Sprung fingers above and below a plug-in joint link a breaker's copper tongue to a fixed blade. Design one finger. Datum: the middle of the cage's bar, at the level of the copper faces.

- Tongue and blade are 12 thick. The tongue ends 0.75 ahead. The blade's 3 thick tip starts 8.75 behind, and its full thickness 18.4 behind.
- Cage bar: 1.5 thick, its edge 4 above the faces. It locates the finger lengthwise. Four fingers share a window 32.6 wide that ends 18 above the faces.
- A leaf spring presses 13 above the faces, 19 either side of the bar.
- The blade may sit 3 high or low.
- With the breaker moved 50 forward, 15 or more must separate finger and blade.
- Sixteen fingers share 1600 A, and 100 kA in a fault.
- Plugging in: 1200 N for 96 fingers, or 12.5 N each.
- 48 000 a year.

At 48 000 a year a blanking tool pays, so the profile is fine-blanked from 8 mm ETP copper strip, all but the notch. That is only a quarter as wide as the copper is thick, and fine-blanking needs about 0.6, or 4.8. So a 2 mm slitting saw cuts the notch afterwards, and the finger is then deburred and silvered. Four fingers take 32 of the 32.6 window.

Each end has a round pad of 5.5 radius, so the finger still touches properly when it tilts. The pads lie 19.5 ahead of the cage and 29.5 behind it. The rear one runs 11 onto the blade's full thickness. The nose ends at 36, which leaves 22.75 to the blade after 50 of travel.

A notch 2 wide straddles the 1.5 cage bar. Its roof is 1.2 above the bar's edge. Without a blade the finger tips down until it rests there, and its rear pad drops 1.2 x 49 / 19.5 = 3. Opposite pads are then 6 apart, and the 3 thick blade tip enters between them.

The notch is also the smallest section: 100 A / (8 x 7.8) = 1.6 A/mm². In a fault, opposite fingers carry current the same way and pull each other onto the copper.

CAD program (build123d, mm):

```python
"""Cluster finger."""

import math
from build123d import *

SIDES = (-1, 1)
CLUSTER_FINGER = 8
CLUSTER_NOTCH = (2, 5.2)
CLUSTER_CONTACTS = (-19.5, 29.5)
O = (0, 0)


def outline(*corners):
    """A polygon; a third number rounds that corner."""
    stations = []
    for k, corner in enumerate(corners):
        here = Vector(*corner[:2])
        if len(corner) == 2:
            stations.append([here])
            continue
        a, b = ((Vector(*corners[n % len(corners)][:2]) - here).normalized() for n in (k - 1, k + 1))
        half, r = math.radians(a.get_angle(b)) / 2, corner[2]
        stations.append([here + a * (r / math.tan(half)), here + (a + b).normalized() * (r / math.sin(half) - r), here + b * (r / math.tan(half))])
    edges = []
    for this, following in zip(stations, stations[1:] + stations[:1]):
        if len(this) == 3:
            edges.append(Edge.make_three_point_arc(*this))
        if (this[-1] - following[0]).length > 1e-6:
            edges.append(Edge.make_line(this[-1], following[0]))
    face = Face(Wire(edges))
    return face if face.normal_at().Z > 0 else outline(*corners[::-1])


def disc(d, at=O):
    return Face(Wire.make_circle(d / 2, Plane((*at, 0))))


def pad(across, start, end, *sketches, taper=0, mode=Mode.ADD):
    """Extrudes sketches from start to end; with a taper they narrow toward the end."""
    plane, sense = {"x": (Plane.YZ, 1), "y": (Plane.XZ, -1), "z": (Plane.XY, 1)}[across]
    plane, amount = plane.offset(sense * start), sense * (end - start)
    if not taper:
        return extrude([plane * s for s in sketches], amount, dir=plane.z_dir, mode=mode)
    drafted = [extrude(s, abs(amount), taper=taper, mode=Mode.PRIVATE) for s in sketches]
    return add([plane * (s if amount > 0 else s.mirror(Plane.XY)) for s in drafted], mode=mode)


front, back = ([(s * CLUSTER_NOTCH[0] / 2, CLUSTER_NOTCH[1]), (s * CLUSTER_NOTCH[0] / 2, 2), (y + s * 6.5, 2, 1), (y + s * 6.5, 13, 3)] for s, y in zip(SIDES, CLUSTER_CONTACTS))
with BuildPart() as finger:  # bears on tongue and blade; its notch straddles the cage
    pad("x", -CLUSTER_FINGER / 2, CLUSTER_FINGER / 2, outline(*back, *front[::-1]), *[disc(11, (y, 5.5)) for y in CLUSTER_CONTACTS])

result = finger.part
```
